Close the screw pocket at the lower end of a robot's upper arm. Take the shoulder axis as datum, z up along the arm.

The cap rests on a flat pad with a 1 mm rubber gasket between. The pad's edge is an arc of radius 91 round the axis, carried up the sides to (±84, 59). From there it slants in to (±41, 103) and runs straight across; a fillet rises beyond the slants and the top. The pocket is 65 in radius about the axis and narrows to radius 30 about z = 52. Screw heads inside stay 10 mm below the pad.

M4 threads, 9 deep, wait at (±39, −68), (±77, 10) and (±40, 80). Coolant and dust must stay out (IP65), and fitters take the cap off to reach a grease plug. It carries no load. 200 a year.

With nothing to carry and clear room below, a flat sheet does. It is laser-cut from 5052-H32, deburred and painted; no tooling is needed for 200 a year.

The thickness is 3 mm, because the sheet has to press the gasket over the 78 to 87 mm between neighbouring screws. The outline follows the pad. It stays about 2 mm inside the pad's curved edge, so no rim stands out to catch, and ends where the fillet begins, so the cap lies flat. At the sides that leaves 24 mm of cover beyond the pocket, with the screws near the middle of it.

Six 4.5 mm holes give the M4 screws some play for the casting's tolerance. Button heads sit on top, since sinking their 2.2 mm would leave only 0.8 mm of sheet.

The model, in FreeCAD:

```python
"""Shoulder cap, drawn flat: the shoulder axis (J2) is the z axis here, and y runs up the arm, toward the elbow axis (J3)."""

import math
import FreeCAD as App
import Part
from FreeCAD import Vector

ARM_LENGTH = 780  # J2 to J3
CLEAR = {3: 3.4, 4: 4.5, 5: 5.5, 6: 6.6, 8: 9, 10: 11, 12: 13.5}
ARM_ENDS, ARM_WAIST = (92, 73), 3300  # radii of the two ends, and of the sides between them
SHOULDER_STEP = [(-115, -115), (115, -115), (115, 32), (42, 106), (-42, 106), (-115, 32)]
STEP_ROUND = 14  # radius of the two corners at the top of the step
CAP_THICK, CAP_INSET = 3, 3
SHOULDER_CAP_SPOTS = [(x, z) for z, across in ((-68, 39), (10, 77), (80, 40)) for x in (-across, across)]


def arm_outline(inset=0):
    """Two round ends, joined by hollow arcs that are tangent to both."""
    low, high, waist = ARM_ENDS[0] - inset, ARM_ENDS[1] - inset, ARM_WAIST + inset
    z = ((waist + low) ** 2 - (waist + high) ** 2 + ARM_LENGTH**2) / (2 * ARM_LENGTH)
    x = math.sqrt((waist + low) ** 2 - z**2)
    a = Vector(x * low / (waist + low), z * low / (waist + low), 0)
    b = Vector(x * high / (waist + high), ARM_LENGTH + (z - ARM_LENGTH) * high / (waist + high), 0)
    a_left, b_left = Vector(-a.x, a.y, 0), Vector(-b.x, b.y, 0)
    arcs = [
        Part.Arc(a_left, Vector(0, -low, 0), a),
        Part.Arc(a, Vector(x - waist, z, 0), b),
        Part.Arc(b, Vector(0, ARM_LENGTH + high, 0), b_left),
        Part.Arc(b_left, Vector(waist - x, z, 0), a_left),
    ]
    return Part.Face(Part.Wire([arc.toShape() for arc in arcs]))


def step_solid(inset, thick):
    """The shoulder step, drawn in from its edge, with its top corners rounded."""
    points = [Vector(x, y, 0) for x, y in SHOULDER_STEP]
    face = Part.Face(Part.makePolygon(points + points[:1]))
    solid = face.makeOffset2D(-inset).extrude(Vector(0, 0, thick))
    top = max(y for x, y in SHOULDER_STEP) - inset
    corners = [
        e for e in solid.Edges
        if abs(e.CenterOfMass.z - thick / 2) < 0.01 and abs(e.CenterOfMass.y - top) < 0.01
    ]
    return solid.makeFillet(STEP_ROUND - inset, corners)


# An end of the upper arm as far as its step, drawn in from the edge
arm = arm_outline(CAP_INSET).extrude(Vector(0, 0, CAP_THICK))
cap = arm.common(step_solid(CAP_INSET, CAP_THICK))

holes = [
    Part.makeCylinder(CLEAR[4] / 2, CAP_THICK + 2, Vector(x, y, -1))
    for x, y in SHOULDER_CAP_SPOTS
]
result = cap.cut(holes).removeSplitter()
Part.show(result)
```
